Two cable bundles pass a robot's shoulder motor and need a fixed point there. Please design the bracket.

The motor's axis is the datum. Its round flange is 107 mm across, held by M5 screws on a 96 mm circle, 60° apart. The motor body, 84 mm across, rises inside that circle. The screws stand at ±30°, ±90° and ±150°, and can be had longer.

The cable clip stands on an 18 mm spacer with an M6 stud 8 mm long. Its place is 66 mm from the axis, at -10°. The bundles' middle is then 33 mm above the bracket.

Cables move with every exercise, and sooner or later someone pulls on them: allow 50 N sideways. No drilling in the motor, please. One per robot, 20 robots a year.

The bracket borrows two flange screws, so it is a flat arc that follows the flange. Its inner edge, at 42.2 mm radius, clears the motor body by 0.2 mm, and it spans 78° to take both screws. Two fixings stop it from turning when the cables pull.

A tongue 16° wide runs out to 74 mm and carries the M6 thread. The stud is longer than the sheet is thick, and at 66 mm radius its end passes outside the flange.

I laser-cut it from 3 mm stainless 304, which needs no coating under the screw heads. The sheet gives the M6 stud three turns of thread, enough for a clip. At the root the tongue is about 15.4 mm wide: 50 N × 33 mm on 23 mm³ is some 70 MPa, a third of yield.

Corners have a 3 mm radius, but that rounds only the outline. The laser leaves the edges of both faces sharp enough to cut a cable sleeve: deburr them all round, to about 0.3 mm, before the bracket is fitted.

The model, in OpenSCAD:

```openscad
// Loom bracket.

$fn = 96;

CLEAR = 5.5;    // clearance hole of an M5 screw
flange = 107;
circle = 96;    // diameter on which the screws sit
body = 84;
BRACKET_T = 3;
corner_r = 3;
eps = 0.01;

function polar(radius, angle) = [radius * cos(angle), radius * sin(angle)];

YOKE_CLIP = polar(66, -10);

module drill(at, diameter, depth) {
    for (p = at)
        translate([p[0], p[1], -eps])
            cylinder(d = diameter, h = depth + 2 * eps);
}

// A part of a ring between two angles.
module fan_shape(inner, outer, start, end) {
    polygon(concat(
        [for (a = [start:end]) polar(outer, a)],
        [for (a = [end:-1:start]) polar(inner, a)]
    ));
}

// Rounds the outer and the inner corners of an outline.
module round_corners(r) {
    offset(r = r) offset(delta = -r)
        offset(r = -r) offset(delta = r)
            children();
}

difference() {
    linear_extrude(BRACKET_T)
        round_corners(corner_r) {
            fan_shape(body / 2 + 0.2, flange / 2 + 2, -39, 39);
            fan_shape(circle / 2, YOKE_CLIP[0] + 9, -18, -2);
        }
    drill([for (a = [-30, 30]) polar(circle / 2, a)], CLEAR, BRACKET_T);
    drill([YOKE_CLIP], 6, BRACKET_T);
}
```
